- Holds the fixed ends of three cables that hang in free loops under a tilting conveyor.
- Datum: the floor, and the vertical plane of the conveyor's side wall.
- Three cable glands sit in this plane, 28 mm above the floor and 45 mm apart: M25, M25 and M16, from right to left as seen from outside the conveyor. Their locknuts are up to 32 mm across flats. The loops lie on the conveyor's side.
- The floor is concrete, for M8 wedge anchors, which are set before the conveyor is lowered into place. Afterwards their nuts can only be reached from outside it.
- At its lowest, the conveyor's moving cable plate comes down to about 105 mm above the floor.
- Load: the cables' weight and their bending as the conveyor tilts.
- Dusty hall, swept daily. 150 a year.

The glands need an upright sheet and the anchors a flat foot, so one folded L does it. It is 3 mm mild steel, 210 mm long, with an upright of 54 mm. That leaves 26 mm above the glands' centres and stays some 50 mm under the moving plate.

The foot is 45 mm deep and points away from the conveyor, where a spanner can still reach the nuts. Its two 9 mm holes lie 170 mm apart, outside the row of glands, and 28 mm from the upright, so a socket clears the locknuts.

The gland holes are 25.5, 25.5 and 16.5 mm, which gives each thread 0.5 mm of play. The locknuts end about 10 mm above the floor and clear the fold.

The blank is laser-cut, folded once, tumbled to take off sharp edges, and powder-coated.

The part in build123d (millimetres):

```python
"""Loop bracket. It is anchored to the floor, and its glands clamp the fixed ends of the loops."""

import math
from build123d import *

SHEET = 3  # thickness of the bracket
GLAND_X = (150, 195, 240, -240)
GLAND_D = (16, 25, 25, 25)
LOOP_Z = (148, 28)
LOOP_RIM = 26
LOOP_BRACKET, LOOP_ANCHORS, LOOP_ANCHOR_D = (210, 45), (170, 28), 8  # the anchors' pitch, and how far they lie from the upright
CLEAR = {3: 3.4, 4: 4.5, 5: 5.5, 6: 6.6, 8: 9, 10: 11, 12: 13.5}


def band(path, thick):
    """A strip round wheels (x, y, radius): a positive radius turns left, a negative one right, 0 is an end."""
    edges, ends = [], []
    for side in (thick / 2, -thick / 2):
        runs = []
        for (ax, ay, ar), (bx, by, br) in zip(path, path[1:]):
            heading = math.atan2(by - ay, bx - ax) - math.asin((br - ar) / math.hypot(bx - ax, by - ay))
            left = Vector(-math.sin(heading), math.cos(heading))
            runs.append((Vector(ax, ay) + left * (side - ar), Vector(bx, by) + left * (side - br)))
        edges += [Edge.make_line(*run) for run in runs]
        edges += [Edge.make_tangent_arc(a[1], a[1] - a[0], b[0]) for a, b in zip(runs, runs[1:]) if a[1] != b[0]]
        ends.append((runs[0][0], runs[-1][1]))
    face = Face(Wire.combine(edges + [Edge.make_line(a, b) for a, b in zip(*ends)], 1e-4)[0])
    return face if face.normal_at().Z > 0 else -face


def bent(corners, thick, radius):
    """The section of a sheet whose middle line is folded at these corners."""
    points, wheels = [Vector(*c) for c in corners], []
    for a, b, c in zip(points, points[1:], points[2:]):
        u, v = (b - a).normalized(), (c - b).normalized()
        centre = b + (v - u) * ((radius + thick / 2) / abs(u.cross(v).Z))
        wheels.append((centre.X, centre.Y, math.copysign(radius + thick / 2, u.cross(v).Z)))
    return band([(*corners[0], 0), *wheels, (*corners[-1], 0)], thick)


def angle_strip(length, foot, height, thick):
    """A folded L along X, about its middle; the foot points to +Y."""
    with BuildPart() as part:
        with BuildSketch(Plane.YZ):
            add(bent([(foot, thick / 2), (thick / 2, thick / 2), (thick / 2, height)], thick, thick))
        extrude(amount=length / 2, both=True)
    return part.part


def loop_glands():
    """Along the belt from the middle one, and size: for the tilt switches, the pump and the supply."""
    return [(GLAND_X[1] - x, d) for x, d in zip(GLAND_X[:3], GLAND_D)]


with BuildPart() as part:
    add(angle_strip(*LOOP_BRACKET, LOOP_Z[1] + LOOP_RIM, SHEET))
    for x, d in loop_glands():
        with Locations(Location((x, 0, LOOP_Z[1]), (90, 0, 0))):
            Hole(d / 2 + 0.25, SHEET)
    with Locations((0, LOOP_ANCHORS[1])), GridLocations(LOOP_ANCHORS[0], 0, 2, 1):
        Hole(CLEAR[LOOP_ANCHOR_D] / 2)

result = part.part
```
